When power fails, two spring-applied callipers stop a 25 t gantry by gripping a fin on the floor. This part carries them from the gantry's front beam.

Datum: the beam's underside at its front face, and the centre line of the middle floor rail. The beam is 400 mm deep from front to back. The callipers hang from a 40 mm plate whose underside is level with the beam's, reaching 530 mm forward. They grip 447 mm to the right of the rail line and about 235 mm below the beam. Together they pull 120 kN along the track, either way. A pedestal plate ends 110 mm right of the rail line and the callipers begin at 307 mm. The floor bed is 395 mm below the beam. A 40 mm plate closes the arm's front end, its face 550 mm forward of the beam. Two a year.

The pull acts well to one side, so this is mainly a sideways bending job. The gap between pedestal and callipers is 197 mm, and a 100 mm wide section at 230 mm from the rail line leaves room on both sides for welding and for the callipers.

The lever is then 217 mm, and 120 kN makes 26 kN m. A hollow section 300 mm high and 100 mm wide with 10 mm walls has about 249 cm³ that way, its rounded corners counted, so it sees 105 MPa. The grip's height adds about 21 MPa and the direct pull 16 MPa. The total of about 142 MPa is modest for S355.

The arm is 910 mm long. It runs under the full 400 mm of the beam, for long welds, and 510 mm forward under the calliper plate. Both ends are sawn square. With two a year, a stock section saves building up a box from plate.

CAD program (build123d, mm):

```python
"""Brake arm.

The solid's origin is the middle of its front end: 510 forward of the beam's front face, 150 below its underside and 230 right of the rail line.
x runs back along the arm, y to the right and z down.
"""

import math
from collections import namedtuple
from build123d import *

PLINTH_H = 110
BED_T = 40
BED_Z = PLINTH_H + BED_T
BLOCK_H = 70
STRIKE_T = 40
SHOE_T = 25  # plates that stand on the guide blocks
SHOE_Z = BED_Z + BLOCK_H
SPINE_Z = SHOE_Z + SHOE_T
SPINE_H = 300
SPINE_W = 100
SLEDGE_L = 2600
BEAM, BEAM_Y = 400, 1850
BRAKE_ARM_X = 230
X = Vector(1, 0, 0)
DOWN = (Align.CENTER, Align.CENTER, Align.MAX)
PITCH = {3: 0.5, 4: 0.7, 5: 0.8, 6: 1, 8: 1.25, 10: 1.5, 12: 1.75, 14: 2, 16: 2, 20: 2.5}
Bar = namedtuple("Bar", "w h wall length start end place holes", defaults=((),))


def sin(a):
    return math.sin(math.radians(a))


def cos(a):
    return math.cos(math.radians(a))


def each(outer, inner):
    """Every place of inner within every place of outer."""
    return [a * b for a in outer for b in (inner if isinstance(inner, list) else [inner])]


def drill(*patterns):
    for h in patterns:
        with Locations(*each(h.spots, Pos(0, 0, 1))):
            Cylinder(h.d / 2, h.depth + 1, align=DOWN, mode=Mode.SUBTRACT)
        if h.kind == "blind":
            core, deep = (h.d - PITCH[h.d]) / 2, h.depth + 3 * PITCH[h.d]
            with Locations(*h.spots):
                Cylinder(core, deep, align=DOWN, mode=Mode.SUBTRACT)
            with Locations(*each(h.spots, Pos(0, 0, -deep))):
                Cone(0, core, 0.6 * core, align=DOWN, mode=Mode.SUBTRACT)
        if h.sink:
            with Locations(*h.spots):
                Cone(0, h.sink / 2, h.sink / 2, align=DOWN, mode=Mode.SUBTRACT)


def bar(section, a, b, side, start=None, end=None, holes=()):
    """A bar from a to b, its width along side, its ends cut to the faces whose normals are start and end."""
    a, b = Vector(a), Vector(b)
    frame = Plane(a, x_dir=b - a, z_dir=(b - a).cross(side))
    cuts = [tuple(round(math.degrees(math.atan(-n.dot(way) / n.dot(frame.x_dir))), 3) + 0 for way in (frame.y_dir, frame.z_dir)) if n else (0, 0) for n in (start, end)]
    return Bar(*section, round((b - a).length, 2), *cuts, frame.location, holes)


BEAM_BACK = BEAM_Y - BEAM / 2
BRAKE_ARM = bar((SPINE_W, SPINE_H, 10), (BRAKE_ARM_X, STRIKE_T - SLEDGE_L, SPINE_Z + SPINE_H / 2), (BRAKE_ARM_X, -BEAM_BACK, SPINE_Z + SPINE_H / 2), X)
b = BRAKE_ARM

with BuildPart() as tube:
    with BuildSketch(Plane.YZ.offset(-2 * max(b.w, b.h))):
        RectangleRounded(b.w, b.h, 2 * b.wall)
        RectangleRounded(b.w - 2 * b.wall, b.h - 2 * b.wall, b.wall, mode=Mode.SUBTRACT)
    extrude(amount=b.length + 4 * max(b.w, b.h))
    for x, (mitre, bevel), keep in ((0, b.start, Keep.TOP), (b.length, b.end, Keep.BOTTOM)):
        split(bisect_by=Plane((x, 0, 0), z_dir=(1, -sin(mitre) / cos(mitre), -sin(bevel) / cos(bevel))), keep=keep)
    drill(*b.holes)

result = tube.part
```
